- 1,600 a year, eight in each spraying drone.
- The post ties the hub's two flat plates together at their rim, and gives the shells outside them something to screw to.
- Datum: the outside of the shells at mid-height between the plates.
- Plates: inner faces 20 mm above and below the datum, each with a 4.5 mm hole 14.5 mm inboard. Their M4 screws reach 6 mm past the plate.
- Shells: 2 mm thick, one above and one below, both leaning inward 6 degrees away from mid-height. Each has a 3.4 mm hole 10 mm from mid-height, square to its wall. Their M3 screws reach 6 mm past the shell.
- Load: screw tightening and vibration. The drone's arms bolt to the plates elsewhere.
- Some spray mist gets in.

Four threads in two directions have to sit in one small piece, and the load is slight. A flat profile does it: laser-cut from 8 mm 6061 plate, then drilled and tapped from its edges in a jig. The 8 mm leaves 2 mm beside an M4 thread.

The post is 40 mm high, so its ends space the plates. Its outer edge is cut to the shells' 6 degree lean on both halves and lies 0.05 mm behind them, so the shells are backed up where they are screwed. The M3 holes run square to that lean.

Threads are 7.5 mm deep for the M4 screws and 7 mm for the M3, so the 6 mm of screw never bottoms. The body reaches 19 mm in from the datum, which puts metal on both sides of the M4 holes. A 5 mm deep notch is cut in the back at mid-height.

CAD program (OpenSCAD, mm):

```openscad
// Hub post.

$fn = 96;
eps = 0.01;

PITCH = [[3, 0.5], [4, 0.7], [5, 0.8], [6, 1], [8, 1.25]];
POST_T = 8;
POST_DEEP = 17;
POST_HOLE_IN = 14.5;
POST_WAIST = 5;
EDGE_SCREW_Z = 10;
SHELL_T = 2;
SHELL_DRAFT = 6;
ROOT_H = 40;

// A closed outline from its half on the +y side.
function both_sides(half) = concat(
    half,
    [for (i = [len(half) - 1 : -1 : 0]) if (half[i][1] != 0) [half[i][0], -half[i][1]]]
);

// A blind thread down from z = 0 over its deeper core hole.
module tapped(size, depth) {
    pitch = lookup(size, PITCH);
    core = size - pitch;
    floor_z = depth + 3 * pitch;
    rotate_extrude()
        polygon([
            [0, eps], [size / 2, eps], [size / 2, -depth], [core / 2, -depth],
            [core / 2, -floor_z], [0, -floor_z - core / 2 / tan(59)]
        ]);
}

// On the outside of the drafted wall at height z, with z pointing out of it.
module on_wall(z) {
    translate([-abs(z) * tan(SHELL_DRAFT), 0, z])
        rotate([0, 90 - sign(z) * SHELL_DRAFT, 0])
            children();
}

// x runs out of the hub, y up; the outer edge follows the two shells.
function post_corners() =
    let (face = -SHELL_T - 0.05, top = ROOT_H / 2, back = -SHELL_T - POST_DEEP, step = 7)
    both_sides([
        [face, 0],
        [face - top * tan(SHELL_DRAFT), top],
        [back, top],
        [back, step],
        [back + POST_WAIST, step - POST_WAIST]
    ]);

POST_TAP = 7.5;
POST_EDGE_TAP = 7;

module post() {
    difference() {
        translate([0, 0, -POST_T / 2])
            linear_extrude(POST_T)
                polygon(post_corners());

        for (s = [1, -1])
            translate([-POST_HOLE_IN, s * ROOT_H / 2, 0])
                rotate([-90 * s, 0, 0])
                    tapped(4, POST_TAP);

        for (z = [EDGE_SCREW_Z, -EDGE_SCREW_Z])
            rotate([-90, 0, 0])
                on_wall(z)
                    translate([0, 0, -SHELL_T])
                        tapped(3, POST_EDGE_TAP);
    }
}

post();
```
